Design the right upright of a router's moving gantry. Measure back from the front faces of the gantry beam, and up from the bench. The beam's end has M5 threads 10 mm back at heights 276 and 336, and 30 mm back at 276, 296, 316 and 336. Two guide blocks, 34 mm high with M4 threads on a 26 mm square, are centred at -76 and +44, height 110; their upper edges set the gantry's height. The ball nut's housing has four M4 threads on 12 x 15 mm round -1, height 80, and the nut's grease nipple ends at -36, height 92. The X screw's floating 608 bearing is at -6, height 306, 2.5 to 9.5 mm outside the beam's end, and shifts 1 mm inward. A home switch's holder (two M4, 29 mm apart) sits at -102, height 80. Two clips for its cable, with an M4 screw each, sit outside at -20, heights 190 and 250. A corner bracket on top of the beam takes an M5 screw at +10, height 356. A cable chain passes from 45 mm back and 338 mm up. The upright takes 100 N sideways and may give 0.2 mm. Forty a year.

Everything here bolts to one plane, so a flat plate does it: 9.53 mm 6061-T6, laser-cut, then drilled and bored in one set-up and anodised.

It is 200 mm wide, which covers both blocks and gives the sideways stiffness. As a cantilever from the blocks to the beam's lower edge, 100 N x 156³ / (3 x 69,000 x 14,400) is 0.13 mm.

Two 4 mm dowels pressed in at height 129 rest on the blocks' upper edges. They set the height before any screw is tightened. The beam's six holes are 6 mm for M5, which leaves play for tramming and for centring the bearing on its screw.

The 608 has a seat 22 mm wide and 8.3 mm deep from outside, which gives it 1.3 mm of inward float.

A notch 26 mm wide runs up from the lower edge to height 105, so a grease gun reaches the nipple. The rear top corner is cut away from 42 mm back and 334 mm up to pass the chain. Tapped holes take the switch holder, cable clips and a corner bracket.

CAD program (CadQuery, mm):

```python
"""Right side plate, laid flat with its outside up: x runs back from the beam's front faces, y up from the bench, z outward from the beam's end."""

import cadquery as cq

PLATE = 9.53
CORNER = 4  # corner radius of the plates
LEAD_IN = 0.5  # chamfer at the mouth of a seat
CLEAR4 = 4.5
TAP4, TAP5 = 4, 5
FLOAT_D = 6  # M5 holes of the end plates: 0.5 each way brings a bearing into line with its ball nut
DOWEL_D = 4
DOWEL_TIGHT = DOWEL_D - 0.02
CELL = 20
BEAM_DEEP, BEAM_HIGH = 2 * CELL, 4 * CELL
C_CORES = [(-30, -30), (-30, -10), (-30, 10), (-30, 30), (-10, -30), (-10, 30)]  # from the middle of the flange faces
RAIL_SPREAD = 30
BLOCK_W = 34
BLOCK_HOLES = 26
Y_HEIGHT = BEAM_DEEP + BEAM_HIGH / 2
BRACKET = 20
X_HEIGHT = 306
SIDE_FRONT, SIDE_REAR, SIDE_LOW, SIDE_TOP, SIDE_NOSE = -116, 84, 60, 368, 20
NOTCH_Y, NOTCH_Z = 42, 334  # way for the chain and the cables
SIDE_MID = (SIDE_FRONT + SIDE_REAR) / 2
GUN_WAY_W, GUN_WAY_TOP = 26, 105  # notch for the grease gun at the ball nut
Y_BLOCKS = 60  # from the middle of a plate to its blocks
SCREW_OUT = 6
NUT_FLANGE_T = 10
NUT_MOUNT = 30
NUT_MOUNT_W = 15
NUT_MOUNT_L = 12
FLANGE_AT = -15  # from the middle of the plate to the seat of the ball nut's flange, in the gap between the blocks
LOOSE_BEARING_D = 22
LOOSE_SEAT = 8.3
LOOSE_LIP = 18
HOLDER_T = 12
HOLDER_PITCH = 29
HOLDER_AT = SIDE_FRONT + 8
CLIP_Y = -20
CLIP_HEIGHTS = (250, 190)


def square(centres, across, up):
    return [(x + a * across / 2, y + b * up / 2) for x, y in centres for a, b in ((-1, -1), (1, -1), (1, 1), (-1, 1))]


GUN_WAY_MID = SIDE_MID + FLANGE_AT - NUT_FLANGE_T / 2
GUN_WAY = [(GUN_WAY_MID + k * GUN_WAY_W / 2, z, CORNER) for k, z in ((-1, SIDE_LOW), (-1, GUN_WAY_TOP), (1, GUN_WAY_TOP), (1, SIDE_LOW))]
SIDE_OUTLINE = [
    (SIDE_FRONT, SIDE_LOW, CORNER),
    *GUN_WAY,
    (SIDE_REAR, SIDE_LOW, CORNER),
    (SIDE_REAR, NOTCH_Z, SIDE_NOSE),
    (NOTCH_Y, NOTCH_Z, CORNER),
    (NOTCH_Y, SIDE_TOP, CORNER),
    (SIDE_FRONT, SIDE_TOP, SIDE_NOSE),
]
SIDE_DOWELS = [(SIDE_MID + k * Y_BLOCKS, Y_HEIGHT + RAIL_SPREAD + (BLOCK_W + DOWEL_D) / 2) for k in (-1, 1)]  # they rest on the blocks' reference edges
SIDE_BLOCK_HOLES = square([(SIDE_MID + k * Y_BLOCKS, Y_HEIGHT + RAIL_SPREAD) for k in (-1, 1)], BLOCK_HOLES, BLOCK_HOLES)
SIDE_NUT_HOLES = square([(SIDE_MID + FLANGE_AT + NUT_MOUNT, Y_HEIGHT)], NUT_MOUNT_L, NUT_MOUNT_W)
SIDE_HOLES = [
    (FLOAT_D, [(-e, X_HEIGHT + v) for e, v in C_CORES]),
    (CLEAR4, SIDE_BLOCK_HOLES + SIDE_NUT_HOLES),
    (TAP5, [(CELL / 2, X_HEIGHT + (BEAM_HIGH + BRACKET) / 2)]),
    (TAP4, [(HOLDER_AT + HOLDER_T / 2, Y_HEIGHT + k * HOLDER_PITCH / 2) for k in (-1, 1)]),
    (DOWEL_TIGHT, SIDE_DOWELS),
    (TAP4, [(CLIP_Y, z) for z in CLIP_HEIGHTS]),
]

plate = cq.Workplane("XY").polyline([(x, y) for x, y, _ in SIDE_OUTLINE]).close().extrude(PLATE)
for x, y, radius in SIDE_OUTLINE:
    plate = plate.edges("|Z").edges(cq.selectors.NearestToPointSelector((x, y, PLATE / 2))).fillet(radius)

for d, spots in SIDE_HOLES:
    plate = plate.faces(">Z").workplane(origin=(0, 0, PLATE)).pushPoints(spots).hole(d)

# seat of the loose bearing
plate = (
    plate.faces(">Z")
    .workplane(origin=(0, 0, PLATE))
    .pushPoints([(-SCREW_OUT, X_HEIGHT)])
    .cboreHole(LOOSE_LIP, LOOSE_BEARING_D, LOOSE_SEAT)
    .faces(">Z")
    .edges(cq.selectors.NearestToPointSelector((-SCREW_OUT, X_HEIGHT, PLATE)))
    .chamfer(LEAD_IN)
)

result = plate
```
